- Holds a downward code camera above a window in a vehicle's floor plate.
- Camera: 50 x 50 x 32 mm, 160 g. Four M3 threads on a 40 mm square in its back, and four more like them in its front; a fixed lead leaves toward the front.
- All heights count from the floor plate's top. The camera's front must be 30 mm up, its axis over the window's centre.
- The window is 56 mm across. The plate has one M4 thread 41 mm to the left of the centre and one 41 mm to the right.
- Motor ends stand 49 mm left and right of the centre, from 10 mm up. Cables cross above 75 mm.
- Shocks of 10 g come from floor joints, and the picture must stay sharp.
- Needed: 500 a year, removable together with the plate.

The camera is held by its back, 62 mm above the plate, so the bracket is a bridge over it. Screws in its front would lie out of reach between camera and plate. A strip of 2 mm galvanised sheet, 50 mm wide, is laser-cut and bent four times into a hat.

The top's underside lies at 62 mm, and four M3 screws go down through it into the camera. The legs are 62 mm apart outside and leave 4 mm each side of the camera. Front and back stay open, so the fixed lead passes without a hole. The feet turn outward and end 47 mm from the centre, 2 mm inside the motors' ends, with one M4 screw each.

Sideways sway could blur the picture. Two legs of 50 x 2 mm and about 60 mm high, clamped at both ends, would give roughly 780 N/mm. One screw, 10 mm outside the leg, holds each foot less firmly than that; if the feet hinged, a quarter would be left, 195 N/mm. About 0.1 kg of the sheet moves with the camera, so a 10 g shock is 25 N, and the camera moves between 0.03 and 0.13 mm. What blurs is the part of this that falls within one exposure. With hinged feet the camera reaches about 0.11 m/s, which smears the picture by 0.01 mm in 0.1 ms, but by 0.1 mm in 1 ms. The exposure is not given: it must be set short, and a run over a floor joint must show that the picture stays sharp.

The model, in CadQuery:

```python
"""Camera bracket. z = 0 is the ground; the floor plate's top, from which the brief counts, lies at PAN_TOP, 30 mm higher. The vehicle's front is at -x."""

import cadquery as cq

SIDES = (-1, 1)  # left, right
CLEAR = {3: 3.4, 4: 4.5, 5: 5.5, 6: 6.6, 8: 9}  # ISO 273 medium


def corners(w, h, about=(0, 0)):
    return [(about[0] + a * w / 2, about[1] + b * h / 2) for b in SIDES for a in SIDES]


CLEARANCE = 25
CAMERA_SCREWS = corners(40, 40)
CAMERA_W = 50
CAMERA_H = 32
PAN_T = 5
PAN_TOP = CLEARANCE + PAN_T
FLOOR_CAMERA_Z = 60
FLOOR_CAMERA_FEET = [(0, s * 41) for s in SIDES]


def level(z):
    return cq.Workplane("XY", origin=(0, 0, z))


def round_bends(body, places, r):
    """Fillet the edges along x at the given (|y|, z) places."""

    def at_bend(edge):
        c = edge.Center()
        return any(abs(abs(c.y) - y) < 0.01 and abs(c.z - z) < 0.01 for y, z in places)

    return body.edges("|X").filter(at_bend).fillet(r)


CAMERA_BRACKET_T = 2
CAMERA_BRACKET_TOP = FLOOR_CAMERA_Z + CAMERA_H + CAMERA_BRACKET_T


def make_camera_bracket():
    t, top, leg, toe = CAMERA_BRACKET_T, CAMERA_BRACKET_TOP, 31, 47
    bracket = (
        cq.Workplane("YZ")
        .polyline([
            (-toe, PAN_TOP + t), (-leg, PAN_TOP + t), (-leg, top),
            (leg, top), (leg, PAN_TOP + t), (toe, PAN_TOP + t),
            (toe, PAN_TOP), (leg - t, PAN_TOP), (leg - t, top - t),
            (t - leg, top - t), (t - leg, PAN_TOP), (-toe, PAN_TOP),
        ])
        .close()
        .extrude(CAMERA_W / 2, both=True)
    )
    # inside radius t, outside radius 2 t
    bracket = round_bends(bracket, [(leg, PAN_TOP + t), (leg - t, top - t)], t)
    bracket = round_bends(bracket, [(leg - t, PAN_TOP), (leg, top)], 2 * t)
    return (
        bracket
        .copyWorkplane(level(top)).pushPoints(CAMERA_SCREWS).hole(CLEAR[3], t)
        .copyWorkplane(level(PAN_TOP + t)).pushPoints(FLOOR_CAMERA_FEET).hole(CLEAR[4], t)
    )


result = make_camera_bracket()
```
